Annual need: 200,000, four per toy quadcopter. The part holds one corner of the 50 g craft off the floor and is the first to suffer in a bad landing. It should take 4 N upward at its toe; in worse falls it may break, and the owner then fits a new one.

Measure from the rotor's axis, x outward, and from the floor, z up. The leg hangs under a guard whose underside is at z 20.2. A recess there goes up to z 21.0: 5.8 mm across at x 6.5, with a channel 4.3 mm wide running out to x 11.2. A 1.4 mm screw, 10 mm long with a 2.7 x 1.2 mm head, comes from below at x 6.5 and must reach at least 5 mm above z 23.8, where its boss begins. The motor housing, 9.2 mm across on the axis, reaches down to z 15.9. Keep the toe within 38 mm of the axis, so that the guard meets walls first.

The head fills the recess: a 5.6 mm eye and a heel that narrows outward from 4.0 to 3.5 mm, so the channel lets the leg turn no more than about 5° on its one screw. The eye's floor is 1.5 mm thick, which lets the screw reach 5.7 mm into its boss. Its inner side is cut away round the motor housing.

From there the leg drops steeply and bows outward to a flat toe 34 mm from the axis, for a wide stance. It thins from 3.5 mm to 1.9 mm as the bending moment falls. A groove in the top and two openings near the toe lighten it.

The weakest section is at the larger opening, where two rails remain with about 1.5 mm³ of section modulus. The toe's lever is 14.6 mm, so each newton gives about 10 MPa, and 4 N gives 39 MPa. Moist PA6 yields near 50 MPa and bends before it breaks. The leg is injection moulded, parted along its lower edge, where it is widest.

The part in build123d (millimetres):

```python
"""Leg."""

import math
from build123d import *

PLAY = 0.2
POD_FOOT = 22.8
CUP_R = 4.6
CLEAR_D = 1.6
POD_SCREW = 10
WELL_D = 3.1
POD_SCREW_AT = 6.5
YOKE_SEAT_T = 1.8
LEG_TOP = POD_FOOT - YOKE_SEAT_T
LEG = ((8.9, 23.5, 84, 3.5), (10, 17.7, 72, 3.5), (12.1, 12.7, 59, 3.3), (15.2, 8.4, 46, 2.9), (19.2, 5, 34, 2.5),
       (23.8, 2.6, 22, 2.1), (29, 1.25, 9, 1.9), (34.4, 0.95, 0, 1.9))
LEG_W, LEG_TAPER, LEG_GROOVE_W, LEG_GROOVE_DEEP, TOE_R = 4.1, 0.3, 2.2, 0.7, 2.3
LEG_SHIELD = ((18.2, 1), (21.6, 1), (23.6, 0.4), (23.6, -0.4), (21.6, -1), (18.2, -1), (19.4, 0))
LEG_SLOT_AT, LEG_SLOT_L, LEG_SLOT_W = 27.8, 4.8, 1.3
EYE_D = 5.6
EYE_FLOOR = 1.5
EYE_ARCH = ((3.5, 18.4), (7, 17.8), (9.5, 15.4))  # the eye's underside runs into the leg's
POD_SCREW_SEAT = LEG_TOP - EYE_FLOOR


def polar(radius, angle):
    return radius * math.cos(math.radians(angle)), radius * math.sin(math.radians(angle))


def leg_planes():
    """A plane square to the leg at each row, with X across it and Y toward its upper face."""
    return [(Plane((x, 0, z), x_dir=(0, 1, 0), z_dir=(polar(1, -slope)[0], 0, polar(1, -slope)[1])), t) for x, z, slope, t in LEG]


toe = LEG[-1][0]
with BuildPart() as groove:
    for plane, t in leg_planes():
        with BuildSketch(plane):
            with Locations((0, t / 2 - LEG_GROOVE_DEEP)):
                Trapezoid(LEG_GROOVE_W + 1.2, 2, 70, rotation=180, align=(Align.CENTER, Align.MAX))
    loft()
    with BuildSketch():
        with Locations((LEG[1][0] + 1, 0)):
            SlotOverall(toe - LEG[1][0] - 2.1, LEG_W - 1.2, align=(Align.MIN, Align.CENTER))
    extrude(amount=LEG_TOP, mode=Mode.INTERSECT)
with BuildPart() as eye:  # as deep as the leg is thick, with the screw's head sunk between two cheeks
    with BuildSketch(Plane.XZ):
        with BuildLine():
            ThreePointArc(*EYE_ARCH)
            Polyline(EYE_ARCH[-1], (EYE_ARCH[-1][0], LEG_TOP), (EYE_ARCH[0][0], LEG_TOP), EYE_ARCH[0])
        make_face()
    extrude(amount=EYE_D, both=True)
    with BuildSketch():
        with Locations((POD_SCREW_AT, 0)):
            Circle(EYE_D / 2)
            Circle(CLEAR_D / 2, mode=Mode.SUBTRACT)
        Circle(CUP_R + PLAY / 2, mode=Mode.SUBTRACT)
    extrude(amount=POD_FOOT, mode=Mode.INTERSECT)
with BuildPart() as leg:
    for plane, t in leg_planes():
        with BuildSketch(plane) as section:
            Trapezoid(LEG_W, t, math.degrees(math.atan2(t, LEG_TAPER)))
            fillet(section.vertices(), 0.3)
    loft()
    with BuildSketch():
        SlotCenterPoint((toe / 2, 0), (toe - LEG_W / 2 - 0.3, 0), LEG_W + 0.2)
    extrude(amount=LEG_TOP, mode=Mode.INTERSECT)
    add(groove.part, mode=Mode.SUBTRACT)
    with BuildSketch(Plane.XZ):
        with Locations((toe - TOE_R, 0)):
            Rectangle(TOE_R, TOE_R, align=Align.MIN)
            Circle(TOE_R - 0.1, mode=Mode.SUBTRACT)
    extrude(amount=LEG_W, both=True, mode=Mode.SUBTRACT)
    with BuildSketch():
        Polygon(*LEG_SHIELD[::-1], align=None)
        with Locations((LEG_SLOT_AT, 0)):
            SlotOverall(LEG_SLOT_L, LEG_SLOT_W)
    extrude(amount=LEG[2][1], mode=Mode.SUBTRACT)
    add(eye.part)
    with BuildSketch(Plane.XY.offset(POD_SCREW_SEAT)):
        SlotCenterPoint((POD_SCREW_AT / 2, 0), (POD_SCREW_AT, 0), WELL_D)
    extrude(amount=-POD_SCREW, mode=Mode.SUBTRACT)

result = leg.part
```
